Between the drive's first pinion and its output wheel we need one gear that slows the motion twice. It turns on a fixed 2.0 mm steel pin. Call its lower face z = 0; the bosses that bound it are at −0.15 and 5.2 mm. The driving pinion, 12.0 mm away, has 11 teeth, shift +0.3, standing from z = −1.4 to 1.7, and runs at 2,625 rpm. The output wheel, also 12.0 mm away, has 37 teeth, shift −0.3, from z = 2.5 to 4.5, and should run at 232 rpm. Both are PA6, module 0.5, 20°. A bearing boss 4.35 mm across stands under the output wheel, on its axis. With the robot jammed, this gear passes 13.8 mN m. Greased, closed gearbox. Yearly need: 200,000.

From 2,625 to 232 rpm is 11.3:1, or 3.36 in each of two equal steps. At 12.0 mm centres and module 0.5 each pair shares 48 teeth, which gives 37 below and 11 above on this gear.

I mould it in one piece of acetal, so no joint has to carry torque, and acetal runs quietly against the PA6 of both mates. The wheel is 2.0 mm thick and 19.1 mm across, and passes the bearing boss with 0.27 mm to spare. The pinion takes the remaining 3.0 mm, so it covers the output wheel's whole face.

Jammed, the pinion sees 13.8/2.75 = 5.0 N. Over a 2 mm face that is about 17 MPa at the root, well within acetal. A shift of +0.3 avoids undercut and leaves 1.2 mm between root and bore. The bore is 2.12 mm, free on the pin, and the gear floats 0.35 mm between its bosses.

The model, in CadQuery:

```python
"""Middle gear."""

from math import acos, cos, degrees, pi, radians, sin, tan
import cadquery as cq

MODULE, PRESSURE, BACKLASH, ADDENDUM = 0.5, radians(20), 0.1, 0.9
PINION = (11, 0.3)
WHEEL = (37, -0.3)
SHAFT_D = 2.0
PLAY = 0.12
LOOSE = SHAFT_D + PLAY


def polar(r, angle):
    return r * cos(radians(angle)), r * sin(radians(angle))


MIDDLE_Z = (23.3, 28.3)
FACE = 2.0
LEAD = 0.15


def flank(teeth, shift):
    """Radius and half angle of an involute tooth at its root, at the involute's start, middle and end."""
    pitch = MODULE * teeth / 2
    base, root, tip = pitch * cos(PRESSURE), pitch + MODULE * (shift - 1.25), pitch + MODULE * (ADDENDUM + shift)
    start = max(base, root + 0.1)

    def half(r):
        angle = acos(min(1, base / r))
        return degrees((pi / 2 + 2 * shift * tan(PRESSURE) - BACKLASH / 2 / MODULE) / teeth + tan(PRESSURE) - PRESSURE - tan(angle) + angle)

    return [(r, half(r)) for r in (root, start, (start + tip) / 2, tip)]


def spur(teeth, shift, z0, z1):
    """A straight gear from z0 to z1, its outline drawn tooth by tooth."""
    (root, foot), *curve = flank(teeth, shift)
    step = 360 / teeth
    outline = cq.Workplane("XY", origin=(0, 0, z0)).moveTo(*polar(root, -foot))
    for i in range(teeth):
        turn = i * step
        start, middle, tip = [polar(r, turn - a) for r, a in curve]
        end_start, end_middle, end_tip = [polar(r, turn + a) for r, a in curve]
        outline = (
            outline.lineTo(*start)
            .threePointArc(middle, tip)
            .lineTo(*end_tip)
            .threePointArc(end_middle, end_start)
            .lineTo(*polar(root, turn + foot))
            .threePointArc(polar(root, turn + step / 2), polar(root, turn + step - foot))
        )
    return outline.close().extrude(z1 - z0)


result = (
    spur(*WHEEL, 0, FACE)
    .union(spur(*PINION, FACE, MIDDLE_Z[1] - MIDDLE_Z[0]))
    .faces("<Z")
    .workplane(origin=(0, 0, 0))
    .cskHole(LOOSE, LOOSE + 2 * LEAD, 90)
)
```
